A wire saw for magnet blocks stands on an iron bed, which a skirt hides. This part covers one long side of the bed and both corners there.

- Heights are from the floor. A 2 mm steel deck plate of 1,520 x 2,555 mm, with corners of 50 mm radius, has its underside at 378 mm. The skirt hangs from it, flush with its edge.
- Flat 2 mm end sheets, 1,390 mm wide and centred, close the front and rear, also flush with the deck's edge.
- The bed's flank lies 30 mm inside the deck's edge. Its lower edge, at 130 mm, must not show.
- Fork pads at 110 mm and the levelling feet's lock nuts, up to 100 mm, must stay in reach.
- The skirt carries only its own weight.
- Coolant drips on it; the hall is at 15 to 30 °C.
- 80 a year. One piece must serve left and right.

The skirt has to cover the bed's edge at 130 mm and leave the fork pads at 110 mm free. Its lower edge is at 125 mm, which makes it 253 mm high.

It is 2 mm DC01 sheet, the same thickness as the deck and end sheets that it is welded to. The blank is laser cut, its two corners are rolled to 50 mm outside radius, and it is powder coated after welding. It weighs 0.253 x 2.64 x 0.002 m³ x 7,850 = 10.5 kg, which the weld along the deck carries easily.

Each end returns 65 mm round the corner. The upright seam to the end sheet therefore lies 15 mm past the bend, on flat sheet, where it can be ground flush. A seam in the curve would have to be dressed to the radius.

Front and rear are alike, so the piece turned by half a turn fits the other side.

CAD program (build123d, mm):

```python
"""Plinth side."""

from collections import namedtuple
from build123d import *

Z = Vector(0, 0, 1)
SHEET = 2
BED_TOP = 378
PLINTH_X, PLINTH_FRONT, PLINTH_BACK, PLINTH_LOW, PLINTH_R, PLINTH_SEAM = 760, -35, 2520, 125, 50, 695
ADD = Mode.ADD
Bevel = namedtuple("Bevel", "size")  # in place of a corner's radius


def at_z(z):
    """Sketch plane (x, y), facing +z."""
    return Plane.XY.offset(z)


def outline(corners):
    """A face through corners (u, v) or (u, v, radius)."""
    with BuildSketch() as sketch:
        Polygon(*[tuple(corner[:2]) for corner in corners], align=None)
        for u, v, edge in [corner for corner in corners if any(corner[2:])]:
            vertex = sketch.vertices().sort_by_distance((u, v, 0))[0]
            if isinstance(edge, Bevel):
                chamfer(vertex, edge.size)
            else:
                fillet(vertex, edge)
    return sketch.sketch


def slab(plane, corners, thickness, mode=ADD):
    extrude(plane * outline(corners), thickness, dir=plane.z_dir, mode=mode)


def folded(plane, path, width, thickness=SHEET):
    """Bent sheet that lies to the left of path. A corner's third number is its inside radius, else one thickness."""
    points = [Vector(*corner[:2]) for corner in path]
    ways = [(b - a).normalized() for a, b in zip(points, points[1:])]
    near, far = [], []
    for corner, at, before, after in zip(path, points, [ways[0], *ways], [*ways, ways[-1]]):
        turn, inside = before.cross(after).Z, corner[2] if len(corner) > 2 else thickness
        radii = (0, 0) if abs(turn) < 1e-6 else (inside + thickness, inside) if turn > 0 else (inside, inside + thickness)
        behind = at + Z.cross(before + after) * (thickness / (1 + before.dot(after)))
        near.append((at.X, at.Y, radii[0]))
        far.append((behind.X, behind.Y, radii[1]))
    slab(plane, near + far[::-1], width)


inside = PLINTH_R - SHEET
with BuildPart() as side:
    folded(at_z(PLINTH_LOW), [(PLINTH_SEAM, PLINTH_FRONT), (PLINTH_X, PLINTH_FRONT, inside), (PLINTH_X, PLINTH_BACK, inside), (PLINTH_SEAM, PLINTH_BACK)], BED_TOP - PLINTH_LOW)

result = side.part
```
